- Carries the two blade grips of a helicopter's tail rotor and turns them with the shaft.
- Datum: the crossing of the shaft's axis and the grips' common axis, at right angles.
- Shaft: 6 mm, running through the crossing, with a flat 0.5 mm deep and 6 mm long.
- Bearings on each side, measured out from the shaft's axis: radial 6 x 12 x 4 from 8 to 12 mm, axial 6 x 12 x 4.5 from 13.5 to 18, a 0.5 mm shim, then radial 6 x 12 x 4 to 22.5. The radial inner rings are 7.9 mm outside.
- The grips must turn freely for pitch, with about 0.1 mm of end play.
- At 6,030 rpm each grip pulls outward with 760 N and bends its support with 0.8 N m. Drive torque 0.5 N m.
- Wet and dusty. 200 a year.

The shaft runs through the crossing, so one straight spindle cannot pass. I make both spindles and the body round the shaft as one piece, turned from 42CrMo4 from both ends, then cross drilled and reamed.

The body is 14 mm across, which leaves 4 mm beside the 6 mm bore. A land of 7.4 mm ends 8 mm out and backs only the bearing's inner ring.

The spindles are 6 mm and end at 22.6 mm, 0.1 mm past the bearings. An M4 screw in each end seats on the steel, not on the rings, and so leaves the play. The section round its thread is 15.7 mm²: 760 N gives 48 MPa, and with bending about 70 MPa at the thread's inner end. Steel takes that at every turn.

An M4 hole in the body's side takes a set screw onto the shaft's flat.

The part in FreeCAD (millimetres):

```python
"""Tail hub. Its x runs along the two spindles and its z along the shaft."""

import FreeCAD as App
import Part
from FreeCAD import Vector

TAIL_SPINDLE = 22.6
TAIL_SPINDLE_D = 6
TAIL_THREAD = (4, 7.5)
TAIL_BEARINGS = (8, 18.5)
X, Y, Z = Vector(1, 0, 0), Vector(0, 1, 0), Vector(0, 0, 1)
SIDES = (-1, 1)
THREAD = {2.5: 0.45, 3: 0.5, 4: 0.7, 5: 0.8, 6: 1}


def outline(points):
    """A face in XY through corners (x, y)."""
    corners = [Vector(x, y, 0) for x, y in points]
    return Part.Face(Part.makePolygon(corners + corners[:1]))


def bore(point, along, d, depth):
    """A plain hole from a point."""
    return Part.makeCylinder(d / 2, depth, Vector(*point), along)


def tapped(point, along, d, depth):
    """A blind thread, and the core hole that runs on under it."""
    return [
        bore(point, along, d, depth),
        bore(point, along, d - THREAD[d], depth + 2 * THREAD[d]),
    ]


r, root = TAIL_SPINDLE_D / 2, TAIL_BEARINGS[0]
half = [(5.5, 7), (7, r + 0.7), (root, r + 0.7), (root, r), (TAIL_SPINDLE - 0.3, r), (TAIL_SPINDLE, r - 0.3), (TAIL_SPINDLE, 0)]
hub = outline(half + [(-x, y) for x, y in reversed(half)]).revolve(Vector(0, 0, 0), X, 360)

hub = hub.cut(bore((0, 0, -7), Z, 6, 14))
hub = hub.cut(Part.makeCone(4, 3, 1, Vector(0, 0, -7), Z))  # lead-in
hub = hub.cut(bore((0, 0, 0), Y, 4, 7))
for s in SIDES:
    for hole in tapped((s * TAIL_SPINDLE, 0, 0), Vector(-s, 0, 0), *TAIL_THREAD):
        hub = hub.cut(hole)

result = hub
Part.show(result)
```
